Design the end wall of a weatherproof box that holds a battery charger on a mobile lifting machine. The mains inlet goes in this wall.

- The wall closes the end of a bent 2 mm sheet-steel shell made up of back, roof and floor. Inside, the shell is 272 mm high with 2 mm corner radii, and its rim is 200 mm from the back's outer face.
- A lid laps over the rim. Three M4 screws hold it to this wall, at mid-height and 105 mm above and below, 185 mm from the back's outer face. They need threads.
- The inlet has an M22 neck, a 30 mm nut inside and a body 45 mm deep.
- The charger reaches 68 mm from the back and 52 mm above and below mid-height.
- Rain must stay out. 150 a year.

The wall is welded to the shell all along its edge, so it should be the same steel and thickness: 2 mm DC01, laser-cut flat with no bends. It measures 272 × 198 mm and drops in between roof and floor, against the back. Its two rear corners are rounded to 2 mm to follow the shell's bends, which leaves no gap to fill with weld.

A 2 mm sheet is too thin to tap for M4, so three 5.4 mm holes take self-clinching nuts at the lid's screw positions.

The inlet's hole is 22.5 mm for the M22 neck. I put it 120 mm out from the back. The inlet's body then lies over the charger, and the 30 mm nut clears it by 120 − 15 − 68 = 37 mm, enough to bring the leads round. It sits 40 mm above mid-height.

The model, in OpenSCAD:

```openscad
// Inlet side.

$fn = 96;

SHEET = 2;
PANEL_HOLE = 22.5;
BOX_H = 276;
BOX_DEPTH = 200;
COVER_SCREWS = [-105, 0, 105];
COVER_SCREW_DEPTH = BOX_DEPTH - 15;
CLINCH_HOLE = 5.4;
INLET_AT = [40, 120];  // up from mid-height (X), and out from the back's outer face (Y)

eps = 0.01;


// Through holes along the Z of each place.
module holes(diameter, places) {
    for (place = places)
        translate([place[0], place[1], -eps])
            cylinder(d = diameter, h = SHEET + 2 * eps);
}


// Welded into a shell all along its edge.
module box_side() {
    half = BOX_H / 2 - SHEET;
    difference() {
        linear_extrude(SHEET)
            hull() {
                for (x = [-half + SHEET, half - SHEET])
                    translate([x, 2 * SHEET])
                        circle(SHEET);
                translate([-half, 2 * SHEET])
                    square([2 * half, BOX_DEPTH - 2 * SHEET]);
            }
        holes(CLINCH_HOLE, [for (v = COVER_SCREWS) [v, COVER_SCREW_DEPTH]]);
    }
}


difference() {
    box_side();
    holes(PANEL_HOLE, [INLET_AT]);
}
```
